- Joins the slanted bearing housing of a gripper wheel to an upright column.
- Datum, seen from the housing's side: where the two axes cross. The wheel's axis leans 38° to the left.
- Column, behind: flat face from 17 to 75 mm below the datum. On its axis are M5 threads 33 and 57 mm down, and 4 mm dowels 44 and 67 mm down.
- Housing, in front: flat face from 8 to 41 mm up the leaning axis. M5 threads 22 mm up and 10.5 mm either side; 4 mm dowels 33 mm up and 10 mm either side.
- The two flats must end 6 mm apart, which sets the gears' centre distance.
- Keep clear: gears at the datum fill 19 mm either side of the leaning axis and 6 mm up and down it, and 6 mm either side of the column's axis and 6 mm up and down that.
- Load: up to 11 N m about the leaning axis.
- 200 a year.

The gap between the flats makes this a 6 mm plate, so its thickness sets the gear centres directly. The faces that clamp stay bare, because paint would add to that distance.

The gears sit where a straight plate would run. I lead the plate round their left side, about 1 mm clear. That leaves a waist about 17 mm wide, the weakest place. Twisted by 11 N m it sees roughly 11,000/(17 × 6²/3.7) = 67 MPa of shear, which S235 carries.

The outline is cut by laser. Screw holes are 5.5 mm and only clamp; the dowels locate. At each end one dowel has a reamed hole of 4.02 mm. The other has a milled slot of the same width that points at the first, with 0.5 mm of room each way. The plate is then held in position and angle, and small errors in dowel spacing don't stop it going on.

The model, in CadQuery:

```python
"""Head plate."""

import math
import cadquery as cq


def sin(degrees):
    return math.sin(math.radians(degrees))


def cos(degrees):
    return math.cos(math.radians(degrees))


def turned(point, degrees, about=(0, 0)):
    """A corner (x, y, ...) turned about the origin and then moved to about."""
    x, y, *rest = point
    return (about[0] + x * cos(degrees) - y * sin(degrees), about[1] + x * sin(degrees) + y * cos(degrees), *rest)


CLEAR = {3: 3.4, 4: 4.5, 5: 5.5, 6: 6.6, 8: 9, 10: 11}
GRIPPER_TILT = 38
HEAD_DEPTH = 54
HEAD_PLATE_T = 6
HEAD_SCREW_DROP = (33, 57)
NECK_DOWEL_DROP = (44, 67)
DOWEL_SLIP = 4.02
DOWEL_FLOAT = 0.5  # of two dowels between the same pieces, the second stands in a milled slot with this room toward the first and away from it
HEAD_PLATE = [*(turned((x, y, 3), GRIPPER_TILT) for x, y in ((-16, 38.5), (16, 38.5), (16, 15), (-20, 12))), (-11.6, -19, 3), (11, -20, 3), (11, -73, 3), (-10, -73, 3), (-28, -37, 6), (-42, -20, 6)]
HEAD_SCREWS = [(-10.5, 32), (10.5, 32)]
HEAD_DOWELS = [(-10, 21), (10, 21)]
HEAD_PLATE_SCREWS, HEAD_PLATE_DOWELS = ([turned((x, HEAD_DEPTH - depth), GRIPPER_TILT) for x, depth in housing] + [(0, -drop) for drop in neck] for housing, neck in ((HEAD_SCREWS, HEAD_SCREW_DROP), (HEAD_DOWELS, NECK_DOWEL_DROP)))


def dowel_pair(body, first, second):
    """A reamed hole that locates a piece, and a slot that keeps it from turning."""
    angle = math.degrees(math.atan2(second[1] - first[1], second[0] - first[0]))
    return (
        body.pushPoints([first]).circle(DOWEL_SLIP / 2).cutThruAll()
        .pushPoints([second]).slot2D(2 * DOWEL_FLOAT + DOWEL_SLIP, DOWEL_SLIP, angle).cutThruAll()
    )


plate = cq.Workplane("XY").polyline([(x, y) for x, y, _ in HEAD_PLATE]).close().extrude(HEAD_PLATE_T)
for x, y, radius in HEAD_PLATE:
    plate = plate.edges(cq.selectors.NearestToPointSelector((x, y, HEAD_PLATE_T / 2))).fillet(radius)

plate = (
    plate.faces(">Z").workplane(origin=(0, 0, 0))
    .pushPoints(HEAD_PLATE_SCREWS).circle(CLEAR[5] / 2).cutThruAll()
)
plate = dowel_pair(plate, *HEAD_PLATE_DOWELS[:2])
plate = dowel_pair(plate, *HEAD_PLATE_DOWELS[2:])

result = plate
```
